- Inner half of a wheel gearcase that also swings as a suspension arm.
- Datum: wheel axle in the split plane; X rearward, Y up, depth d inward.
- Steel shaft, 5.96 mm, on the axle, ending at d = 8.5. Its gear's hub ends at d = 3.8.
- Two gear pins, 2 × 20 mm, fixed in this half: at (14.9, 10.9) from d = 10, and at (2.3, 16.6) from d = 8.5. Their gears start at d = 1.5 and at d = -2.
- Motor: 24.2 mm can, flats 9.15 mm either side of the split plane, front face at X = 24, axis at Y = 1.9, 30.8 mm long, 8 mm boss. Out of its rear end stand two terminals with their leads, 3.5 mm long, 8 mm above and below the axis, and a second 8 mm boss, 1.75 mm long.
- Other half: screw pilots at (32, -14.3), (-12.6, 16.8), (22.6, 19.5), (48, 18.4).
- Pivot: 3 mm pin at (50, -14), between lugs at d = ±11.25.
- Spring, 5.6 mm inside, 15 N, on top at X = 33, Y = 16.5.
- Tooth loads up to 17 N; greased, dust outside.
- Needed: 50,000 a year.

Steel turns directly in this half, so it is moulded in acetal and needs no bush. The shaft runs in a 6.2 mm bore in a boss that stops 0.2 mm short of the gear's hub.

The two gear pins are pressed into bores of 1.97 mm, each gripping over 5.5 mm; above that the bore is wider, so the pin starts easily. The bosses are 4.6 mm in diameter. One stands 1.8 mm past the split plane, because its gear begins beyond it.

The inside is 9.2 mm deep, which leaves 0.05 mm at the motor's flat and keeps the can from turning. A cross wall takes the motor's boss. Behind the room the wall is 1.9 mm, ending at d = 11.1, just inside the lug.

Half of a 4 mm square nib stands on the spring's seat. With the other half its corners grip the spring. Everything draws along one pull, so the mould needs no slides.

The part in FreeCAD (millimetres):

```python
"""Left inner case."""

import math
import FreeCAD as App
import Part
from FreeCAD import Vector

THIN_WALL = 1.8
DRAFT = 0.6
SHUT_OFF = 3  # lean of the edges along which cavity and core close on each other
THIN_COVE = 0.8
SMALL_CLEAR = 2.5
PIN_PRESS = 1.97
CASE_HALF = 11.1
CASE_ROOM = 9.2
MODULE = 0.5
PINION_TEETH, IDLER_TEETH, WORM_WHEEL_TEETH = 18, 37, 24
AXLE_MODULE = 0.8
AXLE_TEETH = 30
AXLE_PINION_TEETH = 12
IDLER_ANGLE, WORM_WHEEL_ANGLE = 82, -24.5
WORM_WHEEL_Z, IDLER_Z, AXLE_GEAR_Z = (-1.5, 1.5, 5), (2, 4.8, 9), (-3.8, 5.3, 9)
GEAR_PIN_GRIP = 5.5
WORM_WHEEL_PIN_Z = -10
IDLER_PIN_Z = -8.5
WORM_PITCH_D = 6
MOTOR_FACE, HOUSING_R = 24, 15
PIVOT = (50, -14)
PIVOT_D = 3
PIVOT_EAR_R = 3.4
CASE_SCREWS, CASE_EAR_R, CASE_SCREW_Z = [(32, -14.3), (-12.6, 16.8), (22.6, 19.5), (48, 18.4)], 2.5, -3
SPRING_X = 33
SPRING_SEAT = 16.5
SPRING_NIB = 4
SHAFT_D = 6
WHEEL_MOTOR = 24.2, 18.3, 30.8, 6, 3.5, 2, 10, 8, 2, 0, 0


def polar(radius, angle, centre=(0, 0)):
    return centre[0] + radius * math.cos(math.radians(angle)), centre[1] + radius * math.sin(math.radians(angle))


LEAN = math.tan(math.radians(DRAFT))
IDLER = polar(AXLE_MODULE * (AXLE_TEETH + AXLE_PINION_TEETH) / 2, IDLER_ANGLE)
WORM_WHEEL = polar(MODULE * (IDLER_TEETH + PINION_TEETH) / 2, WORM_WHEEL_ANGLE, IDLER)
WORM_Y = WORM_WHEEL[1] - (MODULE * WORM_WHEEL_TEETH + WORM_PITCH_D) / 2
IDLER_LOBE_R = MODULE * (IDLER_TEETH + 2) / 2 + 0.7 + THIN_WALL


def belted(z, circles):
    """The outline of a belt round circles (x, y, radius), listed anticlockwise."""
    following = [*circles[1:], circles[0]]
    angles = [math.degrees(math.atan2(by - ay, bx - ax) - math.acos((ar - br) / math.hypot(bx - ax, by - ay)))
              for (ax, ay, ar), (bx, by, br) in zip(circles, following)]
    edges = []
    for k, ((ax, ay, ar), (bx, by, br)) in enumerate(zip(circles, following)):
        start, end = angles[k - 1], angles[k]
        edges.append(Part.makeCircle(ar, Vector(ax, ay, z), Vector(0, 0, 1), start, start + (end - start) % 360))
        edges.append(Part.makeLine(Vector(*polar(ar, end, (ax, ay)), z), Vector(*polar(br, end, (bx, by)), z)))
    return Part.Wire(edges)


def drafted_belt(circles, z0, z1):
    """The belt's outline at z0, extruded to z1 and narrowing toward it by the draft."""
    inset = abs(z1 - z0) * LEAN
    narrowed = [(x, y, radius - inset) for x, y, radius in circles]
    return Part.makeLoft([belted(z0, circles), belted(z1, narrowed)], True, True)


def drafted_oblong(x0, x1, y0, y1, z0, z1, angle=DRAFT):
    """The rectangle at z0, extruded to z1 and narrowing toward it by the draft."""
    wires = []
    for z, i in ((z0, 0), (z1, abs(z1 - z0) * math.tan(math.radians(angle)))):
        corners = [(x0 + i, y0 + i), (x1 - i, y0 + i), (x1 - i, y1 - i), (x0 + i, y1 - i), (x0 + i, y0 + i)]
        wires.append(Part.makePolygon([Vector(x, y, z) for x, y in corners]))
    return Part.makeLoft(wires, True, True)


def hole(point, diameter, z0, z1):
    return Part.makeCylinder(diameter / 2, z1 - z0, Vector(*point, z0))


def cored(point, diameter, mouth, floor):
    """A moulded hole, narrowing from its mouth by the draft."""
    depth = mouth - floor
    return Part.makeCone(diameter / 2, diameter / 2 - depth * LEAN, depth, Vector(*point, mouth), Vector(0, 0, -1))


def seat(point, diameter, mouth, grip, floor, relief=0):
    """A moulded hole for a press fit: straight from grip to floor, with a drafted lead-in from the mouth."""
    return [cored(point, diameter + relief + 2 * abs(grip - mouth) * LEAN, mouth, grip),
            hole(point, diameter, floor, grip)]


def boss(point, diameter, root, top):
    """A drafted boss on the flat at its root."""
    height = top - root
    return Part.makeCone(diameter / 2, diameter / 2 - height * LEAN, height, Vector(*point, root))


def case_block(depth, inset=0):
    """The gearcase from its split plane down; an inset of one wall gives the room for gears and motor."""
    motor_r, motor_l = WHEEL_MOTOR[0] / 2 + 0.1 + THIN_WALL, WHEEL_MOTOR[2] + 0.15 + THIN_WALL
    corner = 3 - inset
    gears = drafted_belt([(0, 0, HOUSING_R - inset), (MOTOR_FACE, WORM_Y - motor_r + 3.5, corner),
                          (MOTOR_FACE - 1, WORM_Y + motor_r - 3.5, corner), (*IDLER, IDLER_LOBE_R - inset)], 0, -depth)
    radius = 2.8 - inset
    x0, x1 = MOTOR_FACE - 6 + radius, MOTOR_FACE + motor_l - inset - radius
    y0, y1 = WORM_Y - motor_r + inset + radius, WORM_Y + motor_r - inset - radius
    motor = drafted_belt([(x0, y0, radius), (x1, y0, radius), (x1, y1, radius), (x0, y1, radius)], 0, -depth)
    return gears.fuse(motor).removeSplitter()


# Outside of the case, with its ears and the seat of the spring
outside = [drafted_belt([(x, y, CASE_EAR_R), (x + dx, y + dy, CASE_EAR_R - 0.5)], 0, CASE_SCREW_Z)
           for (x, y), (dx, dy) in zip(CASE_SCREWS, ((0, 2), (2, -1), (-2, -2.5), (0, -2)))]
outside.append(drafted_belt([(*PIVOT, PIVOT_EAR_R), (PIVOT[0] - 3, PIVOT[1] + 3, 1)], 0, -CASE_HALF))
outside.append(drafted_oblong(SPRING_X - 4.5, SPRING_X + 4.5, SPRING_SEAT - 1.5, SPRING_SEAT, 0, -4.5))
outside.append(drafted_oblong(SPRING_X - SPRING_NIB / 2, SPRING_X + SPRING_NIB / 2,
                              SPRING_SEAT - 1, SPRING_SEAT + 2.6, 0, -SPRING_NIB / 2))  # its corners grip the spring
case = case_block(CASE_HALF).multiFuse(outside).removeSplitter()
case = case.cut(case_block(CASE_ROOM, THIN_WALL))

# The wall that takes the motor's boss, and the bosses for pins and shaft
inside = [
    drafted_oblong(MOTOR_FACE - 1.9, MOTOR_FACE, WORM_Y - 13, WORM_Y + 13, -(CASE_ROOM + 0.5), 0),
    boss(WORM_WHEEL, 4.6, -CASE_ROOM, WORM_WHEEL_Z[0] - 0.2),
    boss(IDLER, 4.6, -CASE_ROOM, IDLER_Z[0] - 0.2),
    boss((0, 0), SHAFT_D + 3.8, -CASE_ROOM, AXLE_GEAR_Z[0] - 0.2),
]
case = case.multiFuse(inside).removeSplitter()

# The inside corners in which walls and bosses stand on the floor
roots = [e for e in case.Edges if abs(e.CenterOfMass.z + CASE_ROOM) < 0.01]
case = case.makeFillet(THIN_COVE, roots)

# Hole for the motor's boss, and the window for its terminals
motor_end = MOTOR_FACE + WHEEL_MOTOR[2]
cuts = [
    Part.makeCylinder(WHEEL_MOTOR[7] / 2 + 0.05, 3, Vector(MOTOR_FACE - 2.5, WORM_Y, 0), Vector(1, 0, 0)),
    drafted_oblong(motor_end - 0.5, motor_end + 4, WORM_Y - 10.5, WORM_Y + 10.5, 0, -4.4, SHUT_OFF),
    cored(PIVOT, PIVOT_D + 0.35, 0, -CASE_HALF),
]
for at, top, floor in ((WORM_WHEEL, WORM_WHEEL_Z[0], WORM_WHEEL_PIN_Z), (IDLER, IDLER_Z[0], IDLER_PIN_Z)):
    cuts += seat(at, PIN_PRESS, top - 0.2, floor + GEAR_PIN_GRIP, floor, 0.4)
cuts.append(cored((0, 0), SHAFT_D + 0.2, AXLE_GEAR_Z[0], -CASE_ROOM))
cuts += [hole(point, SMALL_CLEAR, CASE_SCREW_Z, 0) for point in CASE_SCREWS]
for tool in cuts:
    case = case.cut(tool)

result = case.removeSplitter().mirror(Vector(0, 0, 0), Vector(0, 0, 1))
Part.show(result)
```
